In the dosing head of a pipetting robot, four columns hold a top plate above a cylinder block. Lead screws run between the two in bearings, so plate and block must stay in line.

- Distance between the facing surfaces: 51 mm.
- Each surface has a seat for the column, 8.00 mm in diameter and 2 mm deep. An M4 screw passes down the seats' common axis, from the plate into the block, and clamps the column.
- A plate that moves up and down inside the head passes with its edge 6 mm from the column's axis.
- Pressing on tips loads the four with 800 N in compression. Throwing them off pulls plate and block apart with up to 1,100 N.
- The head rides on a lift, so low mass helps.
- Dry laboratory air, 320 pieces a year.

What matters here is length and centring, and turning gives both. The column is 6061, 10 mm in diameter, which leaves 1 mm to the moving plate.

Each end has a spigot of 7.98 mm that centres it in its seat with 0.02 mm of play. The spigots are 1.8 mm long in seats 2 mm deep, so the shoulders bear and never the ends. The 51 mm between the shoulders sets the height of the head. Next to the shoulder, each spigot has an undercut 0.5 mm wide and 7.5 mm in diameter. Turning leaves no sharp corner: in a plain one, a tool radius of 0.2 mm would ride on the seat's sharp rim and hold the shoulder more than 0.1 mm off. In the undercut that radius ends at 7.5 + 2 x 0.2 = 7.9 mm, inside the rim even with the play all on one side. Between undercut and end chamfer, 1 mm of full spigot is left to centre the column.

A 4.5 mm hole runs right through for the M4 screw, drilled from each end so that the drill wanders less. The screw takes the pull of 1,100 / 4 = 275 N. Its preload, say 2,000 N, bears on the shoulder's ring between 8 and 10 mm: 2,000 / 28 = 71 MPa. The 200 N of pressing adds another 7. Anodising finishes the surface.

CAD program (FreeCAD, mm):

```python
"""Head column, upright on the z axis: the block's surface lies at z = 239, the top plate's at z = 290."""

import FreeCAD as App
import Part
from FreeCAD import Vector

SHEET = 1.5  # thickness of the head's cover, which stands on pillars above the top plate
CROWN_Z = (273, 314.5)
CROWN_PILLAR = 15
TOP_Z = (CROWN_Z[1] - SHEET - CROWN_PILLAR - 8, CROWN_Z[1] - SHEET - CROWN_PILLAR)
BLOCK_Z = (192, 239)
COLUMN_D = 10
COLUMN_SPIGOT = (7.98, 1.8)
COLUMN_UNDERCUT = (7.5, 0.5)  # diameter and width; keeps the tool's radius of 0.2 clear of the seat's rim
THREADS = {3: (0.5, 3.4, 5.5, 5.7, 1.65, 5.5, 2.4), 4: (0.7, 4.5, 7, 7.6, 2.2, 7, 3.2), 5: (0.8, 5.5, 8.5, 9.5, 2.75, 8, 4.7), 6: (1, 6.6, 10, 10.5, 3.3, 10, 5.2), 8: (1.25, 9, 13, 14, 4.4, 13, 6.8)}
DOWN = Vector(0, 0, -1)


def revolved(profile):
    """The solid of an outline (radius, z) turned about the z axis."""
    points = [Vector(r, 0, z) for r, z in profile]
    face = Part.Face(Part.makePolygon(points + points[:1]))
    return face.revolve(Vector(0, 0, 0), Vector(0, 0, 1), 360)


def head_column_profile():
    """Its spigots centre the top plate's bearings over those of the block."""
    r, (d, long), low, high = COLUMN_D / 2, COLUMN_SPIGOT, BLOCK_Z[1], TOP_Z[0]
    neck, wide = COLUMN_UNDERCUT[0] / 2, COLUMN_UNDERCUT[1]
    return [(0, low - long), (d / 2 - 0.3, low - long), (d / 2, low - long + 0.3), (d / 2, low - wide), (neck, low - wide), (neck, low), (r, low),
            (r, high), (neck, high), (neck, high + wide), (d / 2, high + wide), (d / 2, high + long - 0.3), (d / 2 - 0.3, high + long), (0, high + long)]


column = revolved(head_column_profile())
column = column.cut(Part.makeCylinder(THREADS[4][1] / 2, TOP_Z[1], Vector(0, 0, TOP_Z[1]), DOWN))

result = column
Part.show(result)
```
